Join the elbow of a robot arm to its wrist. Yearly need: 120. Datum: the shoulder of the elbow's spigot; z runs toward the wrist.

The wrist's spigot has its shoulder at z = 273 and points back toward the elbow. Both spigots are Ø72.96 and 22 mm long. Each has six M4 threads, 11 mm from its shoulder, at 30° and every 60° from there, and a hole for a Ø3 dowel in the same plane at 180°. The dowels set the angle between elbow and wrist.

The neighbours are Ø80 outside, and the surface should run through flush. Two band clamps for Ø80, 22 mm wide, grip at z = 46 and 201. A Ø4 cable runs inside.

The elbow's brake can put 232 N m of bending into the part, and a tool held out sideways twists it with about 20 N m. Every gram here loads the shoulder.

Bending and twist in any direction call for a round tube, and drawn 6061 of 80 × 4 mm is light and needs no work on its outside. Only the ends are machined. Each is bored to Ø73 for 23 mm, 1 mm deeper than the spigot, so that the tube's end meets the shoulder first.

That leaves a 3.5 mm wall, weakest at the screws. Six countersinks take about a fifth of the section's stiffness there, leaving a section modulus near 12,000 mm³. So 232 N m gives 232,000 / 12,000 = 19 MPa, low for 6061-T6 even with the holes' stress concentration.

The screws are countersunk M4, which keeps the outside flush. A Ø3 reamed hole at each end takes the dowel. Both are drilled in one jig, because they carry the arm's angle.

CAD program (build123d, mm):

```python
"""Forearm tube."""

from dataclasses import dataclass
from types import SimpleNamespace
from build123d import *

LEAD = 0.5  # lead-in chamfers
SEAM = 0.5  # gap between links that turn against each other
PITCH = {2.5: 0.45, 3: 0.5, 4: 0.7, 5: 0.8, 6: 1, 8: 1.25, 10: 1.5, 12: 1.75, 22: 1.5, 25: 1.5}
CLEAR = {2.5: 2.9, 3: 3.4, 4: 4.5, 5: 5.5, 6: 6.6, 8: 9, 10: 11}
SINK = 2.24  # ISO 10642 head, in screw diameters
FOREARM = 395
FORE_D, FORE_WALL, FORE_SEAT, FORE_LAP = 80, 4, 73, 22
ELBOW_INNER = 16
END_PLATE_T, END_PLATE_LIP = 4, 1.5
WAVE_ROOM = 2


def joint_sizes(**sizes):
    """The sizes of one joint module, with the height of each layer along its axis; z = 0 is the side branch."""
    s = SimpleNamespace(**sizes)
    s.r = s.od / 2
    s.spigot = s.socket_depth - SEAM
    s.z_front = -s.mouth - s.spigot
    s.z_spline = -s.mouth + 1
    s.z_race = s.z_spline + s.spline_t
    s.z_brim = s.z_race + s.race_t
    s.z_frame = s.z_brim + s.brim_t
    s.z_seat = s.z_frame + s.plate_t
    s.z_wall = s.z_frame + 3
    s.z_clip = s.z_wall - 3.5
    s.z_bearing = s.z_clip - s.bearing[2]
    s.z_seal = s.z_bearing - 6
    s.z_stator = s.z_wall + 1 + s.winding
    s.z_spigot = s.z_stator + s.stack + s.winding + 1
    s.z_end = s.z_spigot + 3
    s.z_brake = s.z_end + END_PLATE_T
    s.z_spring = s.z_brake - END_PLATE_LIP - WAVE_ROOM
    s.z_rear = s.z_spring - s.bearing[2]
    s.z_motor_ring = s.z_brake + s.brake_t + 1
    s.z_output_ring = s.z_motor_ring + s.ring_t + 2
    s.z_board = s.z_brake + s.pillar
    s.z_tube = s.z_front + s.recess[1]
    s.hub = s.bearing[0] - 1
    s.z_tube_bearing = s.z_motor_ring + s.ring_t - s.tube_bearing[2]
    s.z_shaft_end = s.z_tube_bearing - 1.5
    s.shaft_end = s.hub - 0.5
    s.pilot = s.race_d + 2
    s.radial_n = len(s.radial_turns)
    s.x_radial = s.branch - s.radial_at
    s.r_radial = round(s.waist / 2 + (s.r - s.waist / 2) * s.x_radial / s.branch - 0.4, 1)
    return s


LARGE = joint_sizes(
    name="Large", od=116, mouth=61, top=64, branch=77, waist=102, blend=8, wall=5,
    socket=88, socket_depth=14, radial=5, radial_turns=[30 * k for k in range(12) if k % 6], radial_at=6.5, radial_l=20, recess=(60, 8), rim_t=6, seal=(3.15, 2.2),
    gear_od=110, gear_pcd=102, gear_screw=4, gear_n=12, gear_l=35, spline_od=85, spline_pcd=77, spline_start=15, spline_l=25, sunk=(8, 7),
    cup=62, race_d=88, spline_t=10, race_t=19, brim_t=3, plate_t=6, ledge_t=12, sleeve=94, boss=46,
    stator=82, stack=26, winding=5, rotor=(36, 50), bearing=(25, 37, 7), bearing_name="6805", seal_od=35, shaft_bore=21, clip=(38.2, 1.6, 1.5, 2.3), wave=(3.3, 4.6, 160, 0.8),
    brake=70, brake_t=17, brake_pcd=76, small_screw=3, brake_l=8, disc_hub=9, lead_r=36, lead_d=4, sensor_turn=14,
    ring_d=44, ring_bore=28, ring_t=3, tube=(20, 15), tube_bearing=(17, 23, 4), tube_bearing_name="6703",
    pillar=30, pillar_pcd=88, board=(96, 34), notch=28, harness_plug=41, motor_plug=42, opening=98, cap_pcd=107, cap_d=95, cap_brim=1.4, harness=6,
    plugs=dict(harness=(2.6, 18, 21.65, 7.4, 3.2), motor=(1.5, 22, 11.5, 5.2, 0), brake=(1.4, 8.3, 5.9, 4.8, 0), thermistor=(2.7, 5, 5.8, 4.3, 0)),
    pegs=dict(harness=(3, 5.82, (-5.35, 5.35)), motor=(1.9, 0, (-3.5, 0, 3.5))),
)
SMALL = joint_sizes(
    name="Small", od=80, mouth=54, top=42, branch=48, waist=68, blend=5, wall=4,
    socket=64, socket_depth=9, radial=3, radial_turns=[45 * k + 22.5 for k in range(8)], radial_at=4.5, radial_l=12, recess=(34, 4), rim_t=5, seal=(2, 1.3),
    gear_od=70, gear_pcd=64, gear_screw=3, gear_n=8, gear_l=25, spline_od=50, spline_pcd=44, spline_start=0, spline_l=16, sunk=(6, 4.5),
    cup=35, race_d=54, spline_t=7, race_t=13, brim_t=2.5, plate_t=4, ledge_t=9, sleeve=58, boss=32,
    stator=50, stack=13, winding=4, rotor=(22, 29), bearing=(17, 26, 5), bearing_name="6803", seal_od=24, shaft_bore=13, clip=(26.8, 1.3, 1.2, 1.75), wave=(2, 4.2, 55, 0.5),
    brake=36, brake_t=13, brake_pcd=42, small_screw=2.5, brake_l=6, disc_hub=7, lead_r=21.5, lead_d=2.5, sensor_turn=20,
    ring_d=28, ring_bore=19, ring_t=3, tube=(12, 8), tube_bearing=(10, 15, 4), tube_bearing_name="6700",
    pillar=25, pillar_pcd=54, board=(62, 13), notch=18, harness_plug=26.5, motor_plug=27, opening=64, cap_pcd=72, cap_d=64, cap_brim=1, harness=4,
    plugs=dict(harness=(2.6, 18, 12.65, 7.4, 3.2), motor=(1, 16.6, 12.65, 4.4, 3.2), brake=(1.4, 8.3, 5.9, 4.8, 0), thermistor=(2.7, 5, 5.8, 4.3, 0)),
    pegs=dict(harness=(3, 5.82, (0,)), motor=(3, 4.32, (0,))),
)
DOWEL_D = 3
ELBOW_OUT = LARGE.r + ELBOW_INNER  # from the elbow axis to the forearm tube
FORE_TUBE = FOREARM - ELBOW_OUT - SMALL.branch
HANGING = (Align.CENTER, Align.CENTER, Align.MAX)


@dataclass
class Holes:
    """A pattern of like holes. Each place lies at a mouth, with z out of the metal."""

    places: list
    d: float
    depth: float
    kind: str = "drill"  # drill, tap or ream
    blind: bool = False
    sink: float = 0  # diameter of a countersink
    counterbore: tuple = ()  # diameter and depth
    fine: float = 0  # pitch of a fine thread

    @property
    def pitch(self):
        return self.fine or PITCH[self.d]

    @property
    def pilot(self):
        return round(self.d - self.pitch, 2 if self.d < 3 else 1) if self.kind == "tap" else round(self.d - (0.2 if self.d < 13 else 0.5), 1) if self.kind == "ream" else self.d

    @property
    def drilled(self):
        return self.depth + self.blind * (round(3 * self.pitch, 1) if self.kind == "tap" else 1 if self.kind == "ream" else 0)


def drill(*patterns):
    for h in patterns:
        with Locations(*h.places):
            Cylinder(h.d / 2, h.depth, align=HANGING, mode=Mode.SUBTRACT)
            if h.drilled > h.depth:
                Cylinder(h.pilot / 2, h.drilled, align=HANGING, mode=Mode.SUBTRACT)
            if h.counterbore:
                Cylinder(h.counterbore[0] / 2, h.counterbore[1], align=HANGING, mode=Mode.SUBTRACT)
        if h.sink:
            with Locations(*[p * Pos(0, 0, 1) for p in h.places]):
                Cone(0.5, h.sink / 2 + 1, h.sink / 2 + 0.5, align=HANGING, mode=Mode.SUBTRACT)


def countersunk(places, screw, depth):
    return Holes(places, CLEAR[screw], depth, sink=round(SINK * screw, 2))


def spokes(r, z, count=6, start=30):
    return [Rot(0, 0, start + 360 * k / count) * Pos(r, 0, z) * Rot(0, 90, 0) for k in range(count)]


def section(points):
    """Half the section of a round piece, from its (radius, height) corners."""
    return Plane.XZ * Face(Wire.make_polygon(points))


def chamfered(points):
    """A turned outline with a chamfer at each corner that has one as its third number."""
    out = []
    for k, (r, z, *size) in enumerate(points):
        near = (points[k - 1], points[(k + 1) % len(points)])
        out += [tuple(Vector(r, z) + (Vector(*n[:2]) - Vector(r, z)).normalized() * size[0])[:2] for n in near] if size else [(r, z)]
    return out


def forearm_tube_outline():
    r, bore, seat, lap = FORE_D / 2, FORE_D / 2 - FORE_WALL, FORE_SEAT / 2, FORE_LAP + 1
    return chamfered([(seat, 0, LEAD), (r, 0), (r, FORE_TUBE), (seat, FORE_TUBE, LEAD), (seat, FORE_TUBE - lap), (bore, FORE_TUBE - lap), (bore, lap), (seat, lap)])


def forearm_tube_holes():
    r, ends = FORE_D / 2, (FORE_LAP / 2, FORE_TUBE - FORE_LAP / 2)
    return dict(screw=countersunk([p for z in ends for p in spokes(r - 0.3, z)], 4, FORE_WALL + 0.5), dowel=Holes([p for z in ends for p in spokes(r, z, 1, 180)], DOWEL_D, FORE_WALL + 0.5, "ream"))


with BuildPart() as tube:
    revolve(section(forearm_tube_outline()), Axis.Z)
    drill(*forearm_tube_holes().values())

result = tube.part
```
